A robot's shoulder has two small servos whose axes cross at right angles, one for pitch (across the body) and one for roll (front to back). This part joins them. Datum: the crossing point.

- Pitch horn: disc 20 mm across, outer face 13.5 mm inboard of the datum. Leave 1 mm for the joint. Its centre screw is turned from outboard.
- Roll horn: disc 20 mm across, rear face 20 mm ahead of the datum, with a 5.5 mm hub running back to the servo. Leave 1 mm behind the disc.
- Both horns have 1 mm holes 6.7 mm from their axes.
- The roll servo turns from 10° inward to 90° outward. The end that swings inboard sweeps a radius of up to 10.7 mm, and its collar starts 16.3 mm ahead of the datum.
- Either servo may stall at 0.127 N m.

Yearly need: 2,000.

Two flat faces at right angles, one for each horn, make this a plain angle. I cut it by laser from 1 mm aluminium 5052-H32, 20 mm wide, and bend it once.

The inboard leg's outer face lies 12.5 mm from the roll axis, which leaves the 1 mm joint to the pitch horn. Its other face is at 11.5 mm, and the turning servo's end passes with 0.8 mm to spare. The front leg stands 19 mm ahead of the pitch axis, 1 mm behind the roll disc and 1.7 mm clear of the servo's collar.

Each axis has a 6 mm hole: one passes the roll horn's hub, the other a screwdriver to the pitch horn's screw. Beside each are two 1 mm holes, 13.4 mm apart, for pins that centre the horn during assembly.

A stalled servo twists the leg between horn and bend: 3 × 127 / (20 × 1²) = 19 MPa, which is low for this alloy.

The model, in OpenSCAD:

```openscad
// Shoulder bracket. The origin is on the roll axis, in the front leg's front face, 19 mm ahead of the datum; x runs inboard and z to the back.

$fn = 96;
eps = 0.01;

STRIP_W = 20;
STRIP_T = 1;
BEND_R = 1;
HUB_HOLE = 6; // passes a horn's hub, or the screwdriver
SHOULDER_REACH = 12.5; // from the corner to the roll axis
SHOULDER_AHEAD = 19; // from the corner to the pitch axis
SHOULDER_END_R = 8;
HORN_HOLE = 1;
HORN_RADII = [4.7, 6.7, 8.7];
HORN_PINS = 2 * HORN_RADII[1]; // two 1 mm pins through horn, pad and strip centre and clock the horn while it is stuck on

function arc(centre, r, from, to, steps = $fn / 4) =
    [for (i = [0:steps])
        let (a = from + (to - from) * i / steps)
        centre + r * [cos(a), sin(a)]];

// The edge of the strip in XZ: the first leg lies on z = 0, and the bend folds toward the inside.
module strip_section() {
    start = -STRIP_W / 2;
    end = SHOULDER_AHEAD + STRIP_W / 2;
    bend = [SHOULDER_REACH - STRIP_T - BEND_R, STRIP_T + BEND_R];
    polygon(concat(
        [[start, 0]],
        arc(bend, BEND_R + STRIP_T, -90, 0),
        [[SHOULDER_REACH, end], [SHOULDER_REACH - STRIP_T, end]],
        arc(bend, BEND_R, 0, -90),
        [[start, STRIP_T]]
    ));
}

// The strip's width, with the front leg's end rounded.
module strip_outline() {
    end_x = -STRIP_W / 2 + SHOULDER_END_R;
    hull() {
        for (side = [-1, 1])
            translate([end_x, side * (STRIP_W / 2 - SHOULDER_END_R)])
                circle(SHOULDER_END_R);
        translate([end_x, -STRIP_W / 2])
            square([SHOULDER_REACH - end_x + eps, STRIP_W]);
    }
}

// Holes down through a strip whose upper face is on z = 0.
module horn_holes() {
    translate([0, 0, -STRIP_T - eps]) {
        cylinder(d = HUB_HOLE, h = STRIP_T + 2 * eps);
        for (side = [-1, 1])
            translate([0, side * HORN_PINS / 2, 0])
                cylinder(d = HORN_HOLE, h = STRIP_T + 2 * eps);
    }
}

difference() {
    intersection() {
        rotate([90, 0, 0])
            linear_extrude(STRIP_W + 2, center = true)
                strip_section();
        translate([0, 0, -1])
            linear_extrude(SHOULDER_AHEAD + STRIP_W / 2 + 2)
                strip_outline();
    }
    // for the roll horn's hub, and the driver's way to the pitch horn's screw
    translate([0, 0, STRIP_T])
        horn_holes();
    translate([SHOULDER_REACH, 0, SHOULDER_AHEAD])
        rotate([0, 90, 0])
            horn_holes();
}
```
